Dust from a robot vacuum rises to a bag through a duct made in two halves, and this is the rear one. Sideways positions are from the station's middle, heights from the floor, depths from the joint plane. The front half's outline has a foot from +34 to −101 mm between heights 10 and 46, an upright from −101 to −67, and a top run that ends at −58 between heights 310 and 346, pressed on a gasket. Its walls are 2.4 mm, its channel is 17.6 mm deep, and up to height 303 a tongue 1.2 mm wide and 1 mm high stands along its inner edge. Two uprights of the station's base, 28 mm behind the joint, have notches for 2.9 mm screws at −62 and +5, height 28. The air carries grit and hair, a blockage can bring 20 kPa of suction, and 60,000 are needed a year.

A closed duct with two bends can't be drawn from a mould in one piece, but an open half can. ABS suits it: it moulds cleanly, welds to the other half and is stiff enough. Over the 29 mm wide upright, 20 kPa gives ½ × 0.02 × (29.2/2.4)² = 1.5 MPa in a 2.4 mm wall.

This half mirrors the front's depth, so the upright has about 28 × 35 mm inside, nearly 1,000 mm² in all. The outer corners sweep round with radii of 46 and 34 mm, which leaves hair fewer corners to settle in.

The sides lean 3.5°, so the long channel releases and the tool's faces shut without scuffing. A step 1.1 mm deep takes the front's tongue and keeps the weld in line. At the top the joint is plain, and the end face is moulded flat for the gasket. The halves are welded ultrasonically. A flat rim would have no edge to melt first, and the seam could come out weak and leaky, so a pointed ridge 0.4 mm high and 0.5 mm wide runs all along the joint, outside the step and on over the plain top. It melts against the front's flat rim as the halves close.

Two bosses, 6.4 mm across and 8 mm long, reach back to the uprights.

The model, in FreeCAD:

```python
"""Riser back. x runs sideways from the station's middle and z up from the floor; the joint plane is y = 228, and this half reaches from it toward +y, all but the ridge for the weld."""

import math
import FreeCAD as App
import Part
from FreeCAD import Vector

DRAFT = 0.6  # degrees, on moulded walls that give no other
SHUT = 3.5  # degrees, where a mould's halves shut on each other
WALL = 2.4
BIG_PILOT = 2.3
PORT_Z = 28
RISER_Y, RISER_HALF, RISER_X, RISER_END, RISER_Z = 228, 20, (-101, -67), -58, 328
RISER_SCREWS, RISER_LUG_Y = [(-62, 28), (5, 28)], 256  # (x, z)
RISER_LAND = 2.5  # straight at the weld


def outline(y, *points):
    """A wire of square corners at y, from (x, z, radius)."""
    corners = [Vector(x, y, z) for x, z, r in points]
    spans = []
    for i, p in enumerate(corners):
        r = points[i][2]
        back = (corners[i - 1] - p).normalize()
        on = (corners[(i + 1) % len(corners)] - p).normalize()
        middle = p + (back + on) * (r * (1 - math.sqrt(0.5)))
        spans.append((p + back * r, middle, p + on * r, r))
    edges = []
    for i, (start, middle, end, r) in enumerate(spans):
        if r > 0:
            edges.append(Part.Arc(start, middle, end).toShape())
        edges.append(Part.LineSegment(end, spans[(i + 1) % len(spans)][0]).toShape())
    return Part.Wire(edges)


def riser_plan(y, inset=0, past=0):
    (x0, x1), low, high = RISER_X, PORT_Z - 18 + inset, PORT_Z + 18 - inset
    end, top, under = RISER_END + past, RISER_Z + 18 - inset, RISER_Z - 18 + inset
    return outline(
        y,
        (34 - inset, low, 9 - inset),
        (34 - inset, high, 9 - inset),
        (x1 - inset, high, 14 + inset),
        (x1 - inset, under, 5 + inset),
        (end, under, 0),
        (end, top, 0),
        (x0 + inset, top, 34 - inset),
        (x0 + inset, low, 46 - inset),
    )


def riser_prism(start, end, inset, past, draft):
    """The plan, true to size at start, run to end; its sides lean in by the draft."""
    lean = abs(end - start) * math.tan(math.radians(draft))
    return Part.makeLoft([riser_plan(start, inset, past), riser_plan(end, inset + lean, past - lean)], True, True)


def pins(d, start, end):
    """A drafted pin at each screw, d wide at start."""
    length = abs(end - start)
    tip = d / 2 - length * math.tan(math.radians(DRAFT))
    way = Vector(0, math.copysign(1, end - start), 0)
    return [Part.makeCone(d / 2, tip, length, Vector(x, start, z), way) for x, z in RISER_SCREWS]


def riser_half():
    back = RISER_Y + RISER_HALF
    land = Part.Face(riser_plan(RISER_Y, 0, 2)).extrude(Vector(0, RISER_LAND, 0))
    half = land.fuse(riser_prism(RISER_Y + RISER_LAND, back, 0, 2, SHUT)).removeSplitter()

    # the face for the gasket
    lean = RISER_HALF * math.tan(math.radians(DRAFT))
    z = RISER_Z - 25
    profile = Part.makePolygon([
        Vector(RISER_END, RISER_Y, z),
        Vector(0, RISER_Y, z),
        Vector(0, back, z),
        Vector(RISER_END - lean, back, z),
        Vector(RISER_END, RISER_Y, z),
    ])
    half = half.cut(Part.Face(profile).extrude(Vector(0, 0, 50)))

    return half.cut(riser_prism(RISER_Y, back - WALL, WALL, 9, SHUT))


def make_riser_back():
    body = riser_half()

    rebate = Part.Face(riser_plan(RISER_Y, 1.1)).extrude(Vector(0, 1.1, 0))
    rebate = rebate.common(Part.makeBox(400, 10, RISER_Z - 24.5, Vector(-200, RISER_Y - 5, 0)))
    body = body.cut(rebate)

    # energy director, which melts against the front half's rim
    ridge = riser_prism(RISER_Y, RISER_Y - 0.4, 0.3, 0, 30)
    ridge = ridge.cut(riser_prism(RISER_Y, RISER_Y - 0.4, 0.8, 9, -30))
    body = body.fuse(ridge).removeSplitter()

    body = body.multiFuse(pins(6.4, RISER_Y + RISER_HALF, RISER_LUG_Y)).removeSplitter()
    for pilot in pins(BIG_PILOT + 0.06, RISER_LUG_Y, RISER_LUG_Y - 8.4):
        body = body.cut(pilot)
    return body


result = make_riser_back()
Part.show(result)
```
